A wire spool on a welding robot must turn with its braked hub, so something has to couple the two. The acetal hub has a flat flange, our datum, with a hole 9 mm across and 7 mm deep, 44.5 mm from the axis. The spool is pushed on against this flange by hand; its own hole at the same radius is 10 mm or a little wider and 15 mm deep. The brake's drag puts about 15 N across the joint. Spools weigh 15 kg and are changed often, by feel, since the flange is hidden behind them. 300 are needed a year.

Frequent blind changes matter more here than the 15 N load. The coupling is a plain round pin turned from stainless bar: it resists the scraping of spools better than a peg moulded or cut in plastic would, and needs no coating that would wear off.

It is 9.1 mm across. In the 9 mm hole that is 0.1 mm of interference, which the acetal gives way to and grips, so nothing else holds the pin. In the spool's 10 mm hole it leaves 0.9 mm for spools that are out of place.

The pin sits 7 mm deep and stands 12 mm out, short of the spool hole's 15 mm. The first 7 mm outside are straight and do the driving; the last 5 mm taper to 6 mm, so the hole finds the pin as the spool is turned.

CAD program (CadQuery, mm):

```python
"""Drive pin."""

import cadquery as cq

LEAD_IN = 0.5

# (diameter, z)
DRIVE_PIN = [(0, -7), (9.1, -7), (9.1, 7), (6, 12), (0, 12)]

pin = (
    cq.Workplane("XZ")
    .polyline([(d / 2, z) for d, z in DRIVE_PIN])
    .close()
    .revolve(360, (0, 0, 0), (0, 1, 0))
    .faces("<Z")
    .edges()
    .chamfer(LEAD_IN)
)

result = pin
```
